A model glider's fuselage is two thin half shells glued edge to edge on the centre plane. This piece backs the upper seam behind the canopy and the seam up the fin's leading edge.

Positions in mm behind the nose, heights from the ground line:
- Outside of the crown: height 164.5 at 250, 146 at 380, 132 at 480, 117.5 at 600, 105.5 at 750, 99 at 880.
- Fin leading edge: 899 at height 103, 936 at 126, 972 at 151.
- Shells are 0.5 thick on the body and 0.43 on the fin. Glue needs room along the seam.
- The canopy's rim ends at 240.
- Cross frames have front faces at 320 and 600 (3 thick), and at 430, 505, 725 and 840 (1.5 thick). Each has a notch for this piece, 3.3 wide, whose floor is 3.5 below the shell's glue line. That line lies 0.19 inside the shell.
- The boom bends in launch and landing.
- Yearly need: 150.

One flat piece can follow both seams, because they lie in the same plane. I cut it by laser from 3 mm birch plywood, which gives each half shell 1.5 mm of gluing width.

Along the crown the strip is 7 mm deep and runs from 244 to 890 mm behind the nose, so it starts clear of the canopy rim. Its upper edge lies 0.15 mm below the normal glue line, which leaves room for a bead along the seam. This room fades to nothing over the last 80 mm or so. At each of the six frames I cut a notch from below, 0.3 mm wider than the frame. About 3.35 mm of depth runs on over the frame's front face, and at the least 2.9 mm over its rear face, as the crown falls toward the tail. This part fits into the frame's own notch.

At the rear the strip turns up the fin's leading edge, from height 94 to 158. Its front edge lies where the inside of the fin is 3 mm wide, so the full thickness of the plywood fits there. But the fin's nose is round and this edge is flat: the seam runs about 1 mm ahead of it, and the shells come close only at its two corners. Fill that hollow with thickened epoxy when the shells are closed, or the fin's seam has no backing.

CAD program (build123d, mm):

```python
"""Spine, laid flat: x is 0 at the nose and negative behind it, y is the height from the ground line, and the thickness runs along z."""

import math
from bisect import bisect
from build123d import *

HULL = [(0, 1.5, 65.5, 69.5, 67.5), (-4, 4.5, 61, 74, 67), (-12, 9, 53.5, 81, 65), (-30, 16, 42, 93, 62), (-65, 27, 29, 111.5, 59),
        (-110, 37, 17, 129.5, 59), (-170, 46, 7.5, 148, 59), (-215, 49.5, 4.5, 160.5, 59), (-250, 50, 4, 164.5, 59), (-300, 49, 5, 158, 59),
        (-380, 45.5, 8, 146, 59), (-480, 40.5, 11.5, 132, 59), (-600, 35, 14.5, 117.5, 60), (-750, 29.5, 20, 105.5, 61),
        (-880, 25, 26.5, 99, 62), (-970, 20.5, 34, 92.5, 63), (-1020, 16.5, 41.5, 86, 63), (-1040, 14.5, 45, 82.5, 63)]
HULL_FULLNESS = (2.4, 2.2)  # above and below the widest line; 2 is an ellipse
LENGTH, TAIL_ROUND = 1040, 4
FIN = [(78, -872, -1033, 10), (90, -884, -1036, 8.5), (103, -901, -1040, 7.5), (126, -936, -1049, 7), (151, -972, -1060, 6.5),
       (166, -983, -1067, 6.2), (182, -987, -1075, 6)]
FIN_BLEND, FIN_BLEND_RUN, FIN_TOE = 2.2, 2, 9  # the fin's foot spreads into the boom: sideways, its rise, and forward
WING_TAPER, TAIL_TAPER = 0.7, 0.4  # how much a section thins toward its trailing edge
HULL_WALL = 0.5
FIN_WALL = 0.43
EDGE_FLAT = 0.2
SEAM_BEAD, SIDE_PLAY = 0.15, 0.12  # room for glue along the seam, and beside the frame so that the seam closes first
SEAM = 0.09
BOND = 0.19
SLOT_PLAY = 0.3  # round a tab or pin that is lined up, then bonded, in a laser-cut or sintered seat
HULL_INSIDE = HULL_WALL + BOND
PLY = 3
THIN_PLY = 1.5
TRAY_FORMER_X = -144
LANDING_FORMER_X = -240
FRONT_FORMER_X = -320
GRIP_FORMER_X = -505
REAR_FORMER_X = -600
GUIDES_X = (-430, -725, -840)
KEEL_DEPTH = 7
SPINE_X = (-244, -890)
STRIP_DEPTH = 5
FIN_STRIP_Z = (94, 158)


def between(rows, at):
    """The row of a table at any place along its first column, on a smooth curve through the given rows."""
    rows = sorted(rows)
    k = min(max(bisect([r[0] for r in rows], at) - 1, 0), len(rows) - 2)

    def slope(i, c):
        before, after = [(rows[j + 1][c] - rows[j][c]) / (rows[j + 1][0] - rows[j][0]) for j in (max(i - 1, 0), min(i, len(rows) - 2))]
        a, b = rows[i][0] - rows[max(i - 1, 0)][0], rows[min(i + 1, len(rows) - 1)][0] - rows[i][0]
        return (before * b + after * a) / (a + b)

    h = rows[k + 1][0] - rows[k][0]
    t = (at - rows[k][0]) / h
    return [(1 + 2 * t) * (1 - t) ** 2 * rows[k][c] + t * t * (3 - 2 * t) * rows[k + 1][c] + h * t * (1 - t) * ((1 - t) * slope(k, c) - t * slope(k + 1, c))
            for c in range(1, len(rows[0]))]


def curve(points, closed=False):
    """A spline with one step of its parameter from point to point."""
    return Edge.make_spline([Vector(p) for p in points], periodic=closed, parameters=list(range(len(points) + closed)))


def ring(*runs):
    """A closed wire: a spline through each run of points, and straight lines from run to run."""
    edges = []
    for run, after in zip(runs, runs[1:] + runs[:1]):
        if len(run) > 1:
            edges.append(curve(run))
        if (Vector(run[-1]) - Vector(after[0])).length > 1e-6:
            edges.append(Edge.make_line(run[-1], after[0]))
    return Wire(edges)


def hull_row(x, wall=0.0):
    """Half width, keel, crown and widest line of the fuselage at x, that far inside its skin."""
    row, ahead = between(HULL, x), between(HULL, x + 0.1)
    width, keel, crown = (v + way * wall * math.hypot(1, (a - v) / 0.1) for v, a, way in zip(row, ahead, (-1, 1, -1)))
    return width - SIDE_PLAY * (wall >= HULL_INSIDE), keel, crown, row[3]


def graded(start, end, first, growth, most):
    """Stations from start to end whose step grows from first up to most."""
    runs = [0.0]
    while runs[-1] < abs(end - start):
        runs.append(runs[-1] + min(first + growth * runs[-1], most))
    return [start + (end - start) * run / runs[-1] for run in runs]


def depth(s, taper):
    """Depth of an aerofoil at the share s of its chord; 1 at its crest."""
    crest = (2 + 3 * taper - math.sqrt((2 + 3 * taper) ** 2 - 16 * taper)) / (8 * taper)
    shape = lambda v: math.sqrt(max(v * (1 - v), 0)) * (1 - taper * v)
    return shape(s) / shape(crest)


def foil_point(front, back, high, angle, wall, taper):
    """A point (x, height) of one side of an aerofoil, that far inside it: angle 0 is the nose, pi the tail."""
    at = lambda a: (front + (back - front) * (1 - math.cos(a)) / 2, math.copysign(high, math.sin(a)) * depth((1 - math.cos(a)) / 2, taper))
    (x, h), (x0, h0), (x1, h1) = at(angle), at(angle - 1e-4), at(angle + 1e-4)
    run = math.hypot(x1 - x0, h1 - h0)
    return x - wall * (h1 - h0) / run, h + wall * (x1 - x0) / run


def foil(front, back, high, wall=0.0, taper=WING_TAPER, first=0.0, last=1.0, count=16, floor=SEAM):
    """One side of an aerofoil from nose to tail, or between two shares of its chord. It ends where it comes down to floor."""
    def end(outer):
        inner = 1.2
        for _ in range(30):
            middle = (inner + outer) / 2
            inner, outer = (middle, outer) if foil_point(front, back, high, middle, wall, taper)[1] > floor else (inner, middle)
        return inner

    a, b = max(end(0), math.acos(1 - 2 * first)), min(end(math.pi), math.acos(1 - 2 * last))
    points = [foil_point(front, back, high, a + (b - a) * k / count, wall, taper) for k in range(count + 1)]
    return [(x, floor if h < floor + 1e-3 else h) for x, h in points]


def fin_row(z):
    """Leading edge, trailing edge and half thickness of the fin at the height z; its toe runs forward into the boom's crown."""
    front, back, half = between(FIN, z)
    return front + FIN_TOE * 2 / (1 + math.exp((z - hull_row(FIN[1][1])[2]) / FIN_BLEND_RUN)), back, half


def fin_side(z, wall=0.0, floor=EDGE_FLAT / 2):
    """One side of the fin's section, that far inside its skin."""
    front, back, half = fin_row(z)
    lean = math.hypot(1, fin_row(z + 0.5)[0] - fin_row(z - 0.5)[0]) - 1
    over = lambda x, h: z + wall * (wall > FIN_WALL) - hull_height(x, h, 1)
    return [(x, h + (h - floor) / half * FIN_BLEND * 2 / (1 + math.exp(over(max(x, TAIL_ROUND - LENGTH), h) / FIN_BLEND_RUN)))
            for x, h in foil(front - wall * lean, back, half, wall, TAIL_TAPER, floor=floor)]


def hull_height(x, y, side, wall=0.0):
    """Height of the fuselage's top (1) or bottom (-1) at x and y."""
    width, keel, crown, widest = hull_row(x, wall)
    n, end = (HULL_FULLNESS[0], crown) if side > 0 else (HULL_FULLNESS[1], keel)
    return widest + (end - widest) * (1 - (y / width) ** n) ** (1 / n)


def halving(x, line):
    """Height at which a former at x and the keel (1) or the spine (2) are halved into each other."""
    return hull_row(x, HULL_INSIDE)[line] + (KEEL_DEPTH / 2 if line == 1 else -KEEL_DEPTH / 2)


def patch(x, y):
    """A flat rectangle between pairs of x and y."""
    return Face(Wire.make_polygon([(min(x), min(y)), (max(x), min(y)), (max(x), max(y)), (min(x), max(y))]))


FORMERS = [*((x, PLY) for x in (TRAY_FORMER_X, LANDING_FORMER_X, FRONT_FORMER_X, REAR_FORMER_X)), *((x, THIN_PLY) for x in (GRIP_FORMER_X, *GUIDES_X))]
reach = SPINE_X
line = 2

way = 1 if line == 1 else -1
xs = [reach[0] + (reach[1] - reach[0]) * k / 30 for k in range(31)]
edge = [(x, hull_row(x, HULL_INSIDE + SEAM_BEAD * math.tanh(k / 2))[line]) for k, x in enumerate(xs[::way])][::way]
with BuildPart() as strip:
    with BuildSketch():
        add(Face(ring(edge, [(x, z + way * KEEL_DEPTH) for x, z in edge[::-1]])))
        if line == 2:
            rise = [(fin_side(z, HULL_INSIDE, PLY / 2)[0][0], z) for z in graded(FIN_STRIP_Z[0], FIN_STRIP_Z[1], 4, 0.1, 8)]
            add(Face(ring(rise, [(x - STRIP_DEPTH / 2, z - STRIP_DEPTH) for x, z in rise[::-1]])))
        for x, thick in FORMERS:
            if reach[1] < x < reach[0]:
                add(patch((x + SLOT_PLAY / 2, x - thick - SLOT_PLAY / 2), (halving(x, line), halving(x, line) + way * KEEL_DEPTH)), mode=Mode.SUBTRACT)
    extrude(amount=PLY, dir=(0, 0, 1))

result = strip.part
```
